- Keeps two ball bearings apart inside a track vehicle's wheel, so that one end screw can clamp both inner rings.
- The bearings are 6205: 25 mm bore, 15 mm wide. The first seats against a shoulder, and the outer face of the second is 102 mm from that shoulder.
- The spacer slides over a 25 mm axle.
- The wheel turns round it with a 45 mm bore. The bearings' inner rings are about 33 mm across outside.
- The end screw clamps the stack with up to 25 kN.
- Sealed in by the bearings, with a little condensation.
- 2,800 a year, for twelve road wheels and two idlers per vehicle.

Two 15 mm bearings in a 102 mm stack leave 72 mm, and that length is the size to hold most closely. If it were short, the screw would load the balls sideways. So a piece of S235 tube is turned outside and faced at both ends in the lathe, and left otherwise plain.

The tube is 31 mm outside and 26 mm inside. The bore clears the axle by 0.5 mm all round. The outside stays within the inner rings' faces, so it cannot touch a seal or the turning outer ring.

Its 224 mm² of steel takes 25 kN at 112 MPa. With a wall of 1 mm it would be 295 MPa and the tube would crush. Edges are left square to keep as much of the face bearing as possible, and zinc plating deals with the damp.

The ends set the outside. A 6205's inner ring is rounded at the bore by 1 to 1.5 mm, so the tube may touch it only from 28 mm out to 31 mm. That is 139 mm², which 25 kN loads to 180 MPa, below the 235 MPa at which S235 yields. An outside of 30 mm would leave 91 mm² at 274 MPa: the ends would bed in and the screw would lose some of its grip. The usual tube is 32 mm with a 3 mm wall, so its outside is turned down by 1 mm.

The model, in CadQuery:

```python
"""Wheel spacer."""

import cadquery as cq

TRACK_W = 446
WHEEL_WIDE = 110
BEARING_INSET = 4
WHEEL_W = TRACK_W - WHEEL_WIDE / 2
SEAT_W, CAP_W = WHEEL_W + BEARING_INSET, WHEEL_W + WHEEL_WIDE - BEARING_INSET

long = CAP_W - SEAT_W - 30

result = cq.Workplane("XY").circle(31 / 2).circle(26 / 2).extrude(long)  # bears only outside 28, where the inner rings' rounding ends
```
